Design a round cleaning robot's upper housing. Datum: centre on the floor; x left, y rearward, z up.

- Chassis: six screw towers, tops z 64, at (±64.6, -109), (-73, -18), (89.5, -16.5), (±121.5, 85).
- Lid: radius 145.3, z 77 to 79.3; bosses down to z 71 at (±30, -136), (±108, 84).
- Scanner at (0, 22): head 56 across; ears at z 68, radius 36, at 60, 120, 240, 300°. Its guard: z 77, radius 33.4, at 90, 210, 330°; 50 N sideways.
- Keypad: 42 x 22 x 1 at (0, -87); 12 mm keys at x ±10.
- Bumper: covers the front to y 21; its ring, inner radius 150, z 77.2, moves back 4.
- Rear tank: 209 wide, up to z 74.5; latches behind the rim.
- Charging contacts, with receivers on top: radius 160, at 43 and 137°, 9 wide, up to z 44.4.
- Left: exhaust, y 34 to 73, z 27 to 73. Right: loudspeaker.
- Drop switches: loose in pockets open at the top, at (±122.6, -27.25), tops z 66.1; the housing keeps them in.

100,000 yearly.

One ABS moulding does it: a 2 mm deck at z 75 to 77, with flanks 2.1 mm thick only at the rear, since the bumper covers the front.

The deck's front edge has a radius of 152.3 mm and reaches 2.3 mm under the bumper's ring. Pushed back 4 mm, that ring still clears the lid by 0.7. The rear rim rises round the lid, so both end flush at z 79.3, and a groove behind the rim takes the latch.

Bosses hang from the deck to the six towers and the scanner's ears. All screws come from below, so none show. Low ribs stiffen the deck's wide front; the 50 N knock further back is to be tested.

The openings for tank and contacts run down to the lower edge, where the mould's core forms them without slides. Only the two grilles need slides: fields of 2.4 mm holes, for air on the left and sound on the right.

The model, in FreeCAD:

```python
"""Top shell."""

import math
import FreeCAD as App
import Part
from FreeCAD import Vector

DRAFT = 0.6
WALL = 2
THIN = 1.6
SEAM = 0.2  # the tank's mouth ends this far below the deck
SMALL, LARGE = 2.2, 2.6  # thread-forming screws for plastics
PILOT = {SMALL: 1.8, LARGE: 2.15}
BOSS = {SMALL: 4.6, LARGE: 5.6}
CLEAR = {SMALL: 2.5, LARGE: 2.9}
RIM_TOP = 25
DECK = 75  # underside of the top shell
BAY_TOP = DECK - SEAM
SHELL_TOWERS = [(64.6, -109), (-64.6, -109), (-73, -18), (89.5, -16.5), (121.5, 85), (-121.5, 85)]
TOWER_TOP = 64
AXLE = (2, 33)
DROP_SWITCH, SWITCH_CASE = (122.6, -27.25), (5.8, 6.5, 12.8)  # stands on end
AXLE_GEAR = (0.8, 38, -0.3)
TOP_Z = 79.3
SHELL_R, SHELL_Z, SHELL_START, SHELL_FRONT_R = 160, 19.8, 27, 152.3
LID_R = 145.3
LID_SCREWS = [(30, -136), (-30, -136), (108, 84), (-108, 84)]
LID_BOSS_Z = 71
GRILLE_Y, GRILLE_Z, GRILLE_PITCH, GRILLE_HOLE = (34, 73), (25, 67), (3.5, 3.2), 2.4
SCANNER = (0, 22)
SCANNER_D = 56
SCANNER_EARS = [(36, angle) for angle in (60, 120, 240, 300)]
CAP_POSTS = [(33.4, angle) for angle in (90, 210, 330)]
EAR_Z = 68
KEYS, KEY_D, KEY_WEB = [(-10, -87), (10, -87)], 12, 3
FASCIA_HALF = 104.3
CONTACT = (150.6, 43)
CONTACT_Z = 36
CONTACT_W = 9
RECEIVER_H = 8  # an infrared receiver for the dock's beacon sits on each contact

ORIGIN, UP = Vector(0, 0, 0), Vector(0, 0, 1)


def polar(r, angle, about=(0, 0)):
    return about[0] + r * math.cos(math.radians(angle)), about[1] + r * math.sin(math.radians(angle))


def lean(height, draft=DRAFT):
    """What a wall of this height gains or loses by its draft."""
    return height * math.tan(math.radians(draft))


def outline(corners):
    """A face through corners (x, y) or (x, y, radius)."""
    points, edges, ends = [Vector(c[0], c[1], 0) for c in corners], [], []
    for k, corner in enumerate(corners):
        here = points[k]
        r = corner[2] if len(corner) > 2 else 0
        if not r:
            ends.append((here, None, here))
            continue
        back = (points[k - 1] - here).normalize()
        on = (points[(k + 1) % len(points)] - here).normalize()
        half = math.acos(max(back.dot(on), -1)) / 2
        middle = here + (back + on).normalize() * (r / math.sin(half) - r)
        ends.append((here + back * (r / math.tan(half)), middle, here + on * (r / math.tan(half))))
    for (a, middle, b), after in zip(ends, ends[1:] + ends[:1]):
        if middle is not None:
            edges.append(Part.Arc(a, middle, b).toShape())
        edges.append(Part.LineSegment(b, after[0]).toShape())
    return Part.Face(Part.Wire(edges))


def rect(x0, x1, y0, y1, r=0):
    return outline([(x0, y0, r), (x1, y0, r), (x1, y1, r), (x0, y1, r)])


def block(x0, x1, y0, y1, start, end, draft=DRAFT):
    """A rectangle taken from one height to another, narrowing by the draft as it goes."""
    height = abs(end - start)
    if not draft:
        return Part.makeBox(x1 - x0, y1 - y0, height, Vector(x0, y0, min(start, end)))
    wires = []
    for z, i in ((start, 0), (end, lean(height, draft))):
        wires.append(Part.makePolygon([Vector(x0 + i, y0 + i, z), Vector(x1 - i, y0 + i, z), Vector(x1 - i, y1 - i, z),
                                       Vector(x0 + i, y1 - i, z), Vector(x0 + i, y0 + i, z)]))
    return Part.makeLoft(wires, True, True)


def peg(at, d, start, end, draft=DRAFT):
    """A disc taken from one height to another, narrowing by the draft as it goes."""
    height, base, way = abs(end - start), Vector(at[0], at[1], start), Vector(0, 0, math.copysign(1, end - start))
    if not draft:
        return Part.makeCylinder(d / 2, height, base, way)
    return Part.makeCone(d / 2, d / 2 - lean(height, draft), height, base, way)


def pegs(places, d, start, end, draft=DRAFT):
    return [peg(at, d, start, end, draft) for at in places]


def spun(corners):
    """Revolves a profile of (radius, z) about the upright through the origin."""
    return outline(corners).rotated(ORIGIN, Vector(1, 0, 0), 90).revolve(ORIGIN, UP, 360)


def screw_bosses(places, size, root, top, depth):
    """Bosses that are BOSS across at their free end, and the pilot holes from there."""
    return (pegs(places, BOSS[size] + 2 * lean(abs(top - root)), root, top),
            pegs(places, PILOT[size] + lean(depth) / 2, top, top - math.copysign(depth, top - root)))


def tip_radius(gear):
    return gear[0] * (gear[1] / 2 + 1 + gear[2])


ARM_ROOF = AXLE[1] + round(tip_radius(AXLE_GEAR) + 2.25, 1)
DROP_SWITCH_Z = ARM_ROOF + WALL + 0.3


def shell_r(z):
    return SHELL_R - lean(z - SHELL_Z)


def shell_room():
    return spun([(0, 0), (shell_r(0) - 2.1, 0), (shell_r(TOP_Z - WALL) - 2.1, TOP_Z - WALL, 0.6),
                 (LID_R + 2.5, TOP_Z - WALL), (LID_R + 2.4, DECK), (0, DECK)])


def grille(hand):
    """What a flank loses to its grille: a shallow panel, and the holes in it."""
    skin = spun([(0, SHELL_Z), (SHELL_R - 0.4, SHELL_Z), (shell_r(DECK) - 0.4, DECK), (0, DECK)])
    panel = rect(*GRILLE_Y, *GRILLE_Z, 9)
    panel.Placement = App.Placement(Vector(hand * 130, 0, 0),
                                    App.Rotation(Vector(0, 1, 0), Vector(0, 0, 1), Vector(1, 0, 0), "XYZ"))
    panel = panel.extrude(Vector(hand * 70, 0, 0)).cut(skin)

    # The holes' centres keep to a field with rounded corners
    corner = 8
    middle = sum(GRILLE_Y) / 2, sum(GRILLE_Z) / 2
    straight = (GRILLE_Y[1] - GRILLE_Y[0]) / 2 - 3.5 - corner, (GRILLE_Z[1] - GRILLE_Z[0]) / 2 - 4 - corner
    holes = []
    for row in range(11):
        for column in range(10):
            y = GRILLE_Y[0] + 4 + (column + row % 2 / 2) * GRILLE_PITCH[0]
            z = GRILLE_Z[0] + 5 + row * GRILLE_PITCH[1]
            if math.hypot(max(abs(y - middle[0]) - straight[0], 0), max(abs(z - middle[1]) - straight[1], 0)) > corner + 1e-6:
                continue
            depth = 162 - (math.sqrt(SHELL_R**2 - y**2) - 4.5)
            holes.append(Part.makeCylinder(GRILLE_HOLE / 2, depth, Vector(hand * 162, y, z), Vector(-hand, 0, 0)))
    return panel, holes


def shell_notches():
    """Open downward: the mouth of the tank's bay and the windows of the charging contacts and their receivers."""
    half = FASCIA_HALF + 0.6 + lean(BAY_TOP)
    width = CONTACT_W + 1.8
    window = block(SHELL_R - 5, SHELL_R + 3, -width / 2, width / 2, 0, CONTACT_Z + RECEIVER_H + 1)
    return [block(-half, half, 100, 170, 0, BAY_TOP),
            *(window.rotated(ORIGIN, UP, angle) for angle in (CONTACT[1], 180 - CONTACT[1]))]


SCANNER_SCREWS = [polar(*at, SCANNER) for at in SCANNER_EARS]
CAP_SCREWS = [polar(*at, SCANNER) for at in CAP_POSTS]
KEYPAD = (sum(k[0] for k in KEYS) / 2, KEYS[0][1]), 42, 22


def plain_shell():
    top = DECK + WALL
    flank = spun([(LID_R + 0.5, DECK), (SHELL_FRONT_R, DECK), (SHELL_FRONT_R + lean(DECK - RIM_TOP - 0.5), RIM_TOP + 0.5),
                  (shell_r(RIM_TOP) - 2.11, RIM_TOP + 0.5), (SHELL_R - 2.1, SHELL_Z), (SHELL_R, SHELL_Z),
                  (shell_r(TOP_Z), TOP_Z, 3.5), (LID_R + 0.5, TOP_Z)])
    shell = flank.common(block(-200, 200, SHELL_START - lean(TOP_Z - SHELL_Z), 200, SHELL_Z - 1, TOP_Z + 1))
    shell = shell.fuse(peg((0, 0), 2 * SHELL_FRONT_R, DECK, top, 0)).removeSplitter()
    room = shell_room().common(block(-200, 200, SHELL_START + WALL - lean(TOP_Z - SHELL_Z), 200, SHELL_Z - 1, TOP_Z))
    shell = shell.cut(room).removeSplitter()
    shell = shell.cut(shell_notches()).removeSplitter()
    skirt = spun([(146, DECK), (146.1, DECK - 6), (147.6, DECK - 6), (147.7, DECK)])
    skirt = skirt.common(block(-200, 200, -200, SHELL_START + 1, DECK, DECK - 7))
    shell = shell.fuse(skirt).removeSplitter()
    ribs = [(-118, 118, -76.6, -75.4), (-88, 88, -112.6, -111.4), *((x - 0.6, x + 0.6, -140, -76) for x in (-40, 40))]
    shell = shell.multiFuse([block(*rib, DECK, DECK - 1.6, 0) for rib in ribs]).removeSplitter()
    x, y = DROP_SWITCH
    stops = [block(side * x - 0.7, side * x + 0.7, y - 2.5, y + 2.5, DECK, DROP_SWITCH_Z + SWITCH_CASE[2] + 0.15)
             for side in (1, -1)]  # keep the drop switches in their pockets
    shell = shell.multiFuse(stops).removeSplitter()

    # Bosses for the chassis, the scanner and the lid
    bosses, pilots = screw_bosses(SHELL_TOWERS, LARGE, TOP_Z - WALL + 0.2, TOWER_TOP, 11)
    shell = shell.multiFuse(bosses).removeSplitter().cut(pilots)
    shell = shell.cut(peg((0, 0), 2 * LID_R + 1, top, TOP_Z, 0)).removeSplitter()
    bosses, pilots = screw_bosses(SCANNER_SCREWS, SMALL, DECK, EAR_Z, 7.5)
    shell = shell.multiFuse(bosses).removeSplitter().cut(pilots)
    shell = shell.multiFuse(pegs(LID_SCREWS, BOSS[SMALL] + 3.4, DECK, LID_BOSS_Z - THIN)).removeSplitter()
    shell = shell.cut(pegs(LID_SCREWS, BOSS[SMALL] + 0.5, top, LID_BOSS_Z))
    shell = shell.cut([peg(SCANNER, SCANNER_D + 2, LID_BOSS_Z - THIN, top, 0),
                       *pegs(LID_SCREWS + CAP_SCREWS, CLEAR[SMALL], LID_BOSS_Z - THIN, top, 0),
                       *pegs(KEYS, KEY_D + 2 * KEY_WEB, LID_BOSS_Z - THIN, top, 0)])
    (x, y), width, height = KEYPAD
    width, height = width + 0.4, height + 0.4
    recess = rect(x - width / 2, x + width / 2, y - height / 2, y + height / 2, 4)
    shell = shell.cut(recess.translated(Vector(0, 0, top - 0.9)).extrude(Vector(0, 0, 0.9)))
    return shell.removeSplitter()


shell = plain_shell()
for hand in (1, -1):  # exhaust on the left
    panel, holes = grille(hand)
    shell = shell.cut(panel).cut(holes)

result = shell.removeSplitter()
Part.show(result)
```
